- Job: lowest layer of a small classroom robot. It covers the circuit board's underside and takes the heads of the frame screws. Pupils should see through it.
- Datum: middle of the axle; x forward, y left.
- M3 frame screws at (−55.5, ±25), (14, ±33), (65.5, ±25), tightened to 0.08 N m; heads 5.6 across.
- M2 motor screws at (±9.5, ±45.5).
- Wheels 42 in diameter, on the axle; inner faces at y = ±54.
- Ball casters pass down at (81, 0) and (−55, 0): cups 14.6 in diameter, with 4.6 wide ears on screws 14.7 apart across the robot.
- Switches above, at (−25.5, 0), are set from below with a small tool.
- Room: x from −75 to 95, 150 wide.
- Use: indoors, on desks.
- 500 a year.

The plate has to be clear, flat and full of holes, at 500 a year. Laser-cut 3 mm acrylic does that without a tool.

The outline is a 155 disc centred 13 ahead of the axle and trimmed to 140 wide. Wheel notches run from x = −24 to 26.5 and in to y = ±53, which leaves 1 mm beside each tyre. Their outer corners are rounded to 1.5.

The caster openings follow the cups with 0.6 mm of room, so a caster can be fitted from below, and run out to the rim. A 15 × 14 window gives access to the switches.

Frame holes are 3.4 and motor holes 2.4, enough play for screws that pass several layers. At 0.08 N m an M3 screw pulls about 0.08/(0.2 × 0.003) = 130 N. Its head bears on 15.5 mm², so the acrylic sees about 9 MPa.

The model, in build123d:

```python
"""Bottom plate. z points up from its underside, which lies 12.6 below the middle of the axle."""

from build123d import *

SIDES = (1, -1)  # left, right
SHEET = 3
M3_CLEAR = 3.4
M2_CLEAR = 2.4
BRACKET_SCREW = (9.5, 45.5)
DISC_X, DISC_R, DISC_FLAT = 13, 77.5, 70
NOTCH_REAR, NOTCH_FRONT, NOTCH_Y = -24, 26.5, 53
CORNER_R = 1.5
REAR_POST, MID_POST, FRONT_POST = (-55.5, 25), (14, 33), (65.5, 25)
SWITCH_BAY = (-33, -18, 7)  # the radio's switches are set through the bottom plate
CUP_D = 14.6
CASTER_SCREWS = 14.7
CASTER_BOSS_D = 4.6
FRONT_CASTER_X, REAR_CASTER_X = 81, -55
CASTER_ROOM = 0.6


def both(*points):
    """Each point and its mirror image about the centre line."""
    return list(dict.fromkeys((x, s * y + 0.0) for x, y in points for s in SIDES))


POSTS = both(REAR_POST, MID_POST, FRONT_POST)
BRACKET_SCREWS = both(BRACKET_SCREW, (-BRACKET_SCREW[0], BRACKET_SCREW[1]))


def window(x0, x1, half, radius=0):
    """An opening across the centre line."""
    with BuildSketch() as s:
        with Locations(((x0 + x1) / 2, 0)):
            RectangleRounded(x1 - x0, 2 * half, radius) if radius else Rectangle(x1 - x0, 2 * half)
    return s.sketch


def discs(points, d):
    with BuildSketch() as s:
        with Locations(*points):
            Circle(d / 2)
    return s.sketch


def chassis_disc():
    """The round chassis with its side flats and wheel notches."""
    with BuildSketch() as s:
        with Locations((DISC_X, 0)):
            Circle(DISC_R)
            Rectangle(4 * DISC_R, 2 * DISC_FLAT, mode=Mode.INTERSECT)
        with Locations(*both(((NOTCH_REAR + NOTCH_FRONT) / 2, DISC_FLAT))):
            Rectangle(NOTCH_FRONT - NOTCH_REAR, 2 * (DISC_FLAT - NOTCH_Y), mode=Mode.SUBTRACT)
        fillet([v for v in s.vertices() if abs(v.Y) > NOTCH_Y + 1 and v.X < NOTCH_FRONT + 1], CORNER_R)
    return s.sketch


def caster_outline(room=0):
    with BuildSketch() as s:
        Circle(CUP_D / 2 + room)
        SlotCenterToCenter(CASTER_SCREWS, CASTER_BOSS_D + 2 * room, rotation=90)
    return s.sketch


def caster_notches():
    # Openings for both casters, run out to the rim
    half = CASTER_SCREWS / 2 + CASTER_BOSS_D / 2 + CASTER_ROOM
    with BuildSketch() as s:
        for x, way in ((FRONT_CASTER_X, 1), (REAR_CASTER_X, -1)):
            with Locations((x, 0)):
                add(caster_outline(CASTER_ROOM))
            with Locations((x + way * CUP_D, 0)):
                Rectangle(2 * CUP_D, 2 * half)
    return s.sketch


with BuildPart() as p:
    with BuildSketch():
        add(chassis_disc())
        add(caster_notches(), mode=Mode.SUBTRACT)
        add(window(*SWITCH_BAY, SHEET), mode=Mode.SUBTRACT)
        add(discs(POSTS, M3_CLEAR), mode=Mode.SUBTRACT)
        add(discs(BRACKET_SCREWS, M2_CLEAR), mode=Mode.SUBTRACT)
    extrude(amount=SHEET)

result = p.part
```
